A therapist's touchscreen hangs on an arm that is screwed to the side of a hollow handrail post. The post's wall is only 3 mm steel, too thin to hold the screws, and this part reinforces it from inside. Posts on both sides get one, so that the arm can go on either.

- Four M6 screws, on a circle of 38 mm radius at 45 degrees to the post's length, come from outside. They reach 7 mm past the wall's inner face with the arm on, and 7 mm with a blanking disc.
- A cable with its rubber bush passes through the middle and needs 30 mm clear.
- A hand leaning on the screen puts up to 90 N m on the joint, in any direction.
- Inside, the post is 104 mm by 42 mm deep. Nobody can reach in once it is closed.
- 120 a year.

Since no hand can hold a nut in the closed post, the threads have to be in the part itself. It is a 6 mm disc of S235, welded to the wall before the post is closed. Each M6 gets six full turns of thread, where the wall alone would give three.

The worst direction is along a diagonal of the four threads, 76 mm long. There 90 N m pulls a single screw with 90 / 0.076 = 1,180 N, which is little for an M6.

A diameter of 96 mm leaves 7 mm of steel outside the threads, and 4 mm to the post's walls on either side for the weld. The middle hole is 30 mm, for the cable's bush. The laser cuts the blank, and the threads are made in a jig.

The model, in build123d:

```python
"""Arm backing."""

from math import acos, cos, radians, sin, tan
from build123d import *

ARM_SCREWS = [(38 * cos(radians(a)), 38 * sin(radians(a))) for a in (45, 135, 225, 315)]


def legs(corners, closed=False):
    """The straights (a, b) and arcs (a, middle, b) of a line through corners (x, y) or (x, y, radius)."""
    spots, marks = [Vector(c[0], c[1]) for c in corners], []
    for k, (here, corner) in enumerate(zip(spots, corners)):
        if len(corner) > 2 and corner[2] and (closed or 0 < k < len(spots) - 1):
            a, b = (spots[k - 1] - here).normalized(), (spots[(k + 1) % len(spots)] - here).normalized()
            half, r = acos(a.dot(b)) / 2, corner[2]
            marks.append((here + a * (r / tan(half)), here + (a + b).normalized() * (r / sin(half) - r), here + b * (r / tan(half))))
        else:
            marks.append((here,))
    out = []
    for mark, after in zip(marks, marks[1:] + marks[:closed]):
        out += [(mark[-1], after[0])] * ((mark[-1] - after[0]).length > 1e-6) + [after] * (len(after) == 3)
    return out


def wire(corners, closed=False):
    return Wire([Edge.make_line(*leg) if len(leg) == 2 else Edge.make_three_point_arc(*leg) for leg in legs(corners, closed)])


def outline(corners, mode=Mode.ADD):
    face = Face(wire(corners, True))
    add(face if face.normal_at().Z > 0 else -face, mode=mode)


def holes(d, spots):
    with Locations(*spots):
        Circle(d / 2, mode=Mode.SUBTRACT)


def plate(t, corners, *drilled, windows=()):
    """A flat piece: its outline (or a disc's diameter), holes as (d, spots), and windows."""
    with BuildPart() as part:
        with BuildSketch():
            outline(corners) if isinstance(corners, list) else Circle(corners / 2)
            for d, spots in drilled:
                holes(d, spots)
            for window in windows:
                outline(window, Mode.SUBTRACT)
        extrude(amount=t)
    return part.part


result = plate(6, 96, (6, ARM_SCREWS), (30, [(0, 0)]))
```
